- Keeps rain and spray out of the hull where a short instrument mast stands on the deck.
- It lies between a flat plastic deck and a flat metal mast foot, 76 mm across. All positions are from the mast's axis.
- The foot has a centring pilot, 24 mm across, that passes through a 24.5 mm hole in the deck.
- Four M5 screws stand on a 60 mm circle, at 45 degrees to the boat's centreline. A 4 mm locating pin stands on the same circle, straight aft. The holes for screws and pin are shut below the deck, so no water gets through them into the hull.
- The screws draw the joint together; the mast must not rock under a sideways knock.
- Outdoors for years, in sun and frost. 60 a year.

Two flat faces and a handful of screws call for a flat gasket. EPDM stands sun, frost and water. I cut it by laser from sheet, since a die isn't worth making for 60 a year.

The ring is 2 mm thick. At about 3 N m the four screws pull 3 kN each and press its 3700 mm² with 3.2 MPa, which is ample against rain. Rubber so wide and thin can't bulge far: even a soft EPDM of 50 Shore A acts as stiff as some 75 MPa here. Drawing it down by a fifth would take over 50 kN, more than four M5 screws can bear, so tighten to the torque and not to a gap. The ring then gives about 4%, or 0.1 mm. That takes up small unevenness in the deck, yet leaves too little rubber under the foot for the mast to rock much.

The outside is 74 mm, 1 mm inside the foot's edge, so no rubber shows or gets caught. The bore is 24.5 mm, like the deck's hole, and clears the pilot. The screw holes are 5.5 mm and the pin's hole 4.1 mm. About 4 mm of rubber remains outside each screw hole, and 15 mm between the holes and the bore, which is the band that keeps the hull dry.

The model, in CadQuery:

```python
"""Mast seal."""

import math
import cadquery as cq

DOWEL_HOLE = 4.1
MAST_PCD = 60
MAST_FLANGE_D = 76
MAST_PILOT_D = 24
SEAL_T = 2
MAST_PIN_AT = (0, MAST_PCD / 2)


def polar(r, degrees):
    return r * math.cos(math.radians(degrees)), r * math.sin(math.radians(degrees))


MAST_HOLES = [polar(MAST_PCD / 2, 45 + 90 * k) for k in range(4)]

ring = (
    cq.Workplane("XY")
    .circle(MAST_FLANGE_D / 2 - 1)
    .circle(MAST_PILOT_D / 2 + 0.25)
    .pushPoints(MAST_HOLES)
    .circle(5.5 / 2)
    .pushPoints([MAST_PIN_AT])
    .circle(DOWEL_HOLE / 2)
    .extrude(SEAL_T)
)

result = ring
```
